- A free fixing point under the top frame of a treatment table, for an accessory. Nothing is fitted to it on the standard table, so it has no working load.
- It hangs from the flat underside of a steel cross tube, 60 mm wide with 4 mm corner radii. Datum: the middle of that underside.
- Holes to provide: one for an M6 screw, 44 mm toward the head end and 85 mm down; one of 12 mm, 30 mm toward the head end and 61 mm down.
- Two lugs stand side by side, 30 mm between their middles, with the accessory between them.
- Patients and staff may brush against it.
- Two on each table, 600 a year.

With no load on the standard table, this should cost as little as possible: one flat piece of 3 mm S235, laser-cut with its holes and without bends.

The top edge runs from 26 mm behind the tube's middle to 18 mm in front. That stays on the flat of the tube, clear of its corner radii, and gives 44 mm to weld. From there two straight sides taper to a round eye of 12 mm radius at the M6 hole, which is 7 mm. The eye keeps 8.5 mm of steel round it, and the 12 mm hole has at least 7 mm to either side.

Two 3 mm lugs at 30 mm leave 27 mm between them for the accessory.

The lug is tumbled so that its edges don't scratch, then welded on and powder-coated with the frame.

CAD program (CadQuery, mm):

```python
"""Spare lug."""

from math import acos, atan2, cos, hypot, sin
import cadquery as cq

THIN = 3


def eye_lug(a, b, centre, r):
    """An outline from the edge a-b, which runs anticlockwise round it, out to a round eye."""
    def touch(p, way):
        dx, dy = p[0] - centre[0], p[1] - centre[1]
        angle = atan2(dy, dx) + way * acos(r / hypot(dx, dy))
        return (centre[0] + r * cos(angle), centre[1] + r * sin(angle))
    return (
        cq.Workplane("XZ")
        .moveTo(*a)
        .lineTo(*b)
        .lineTo(*touch(b, 1))
        .tangentArcPoint(touch(a, -1), relative=False)
        .close()
    )


thickness = THIN
holes = [(44, -85, 7), (30, -61, 12)]

profile = eye_lug((18, 0), (-26, 0), (44, -85), 12)
for x, z, d in holes:
    profile = profile.moveTo(x, z).circle(d / 2)

result = profile.extrude(thickness / 2, both=True)
```
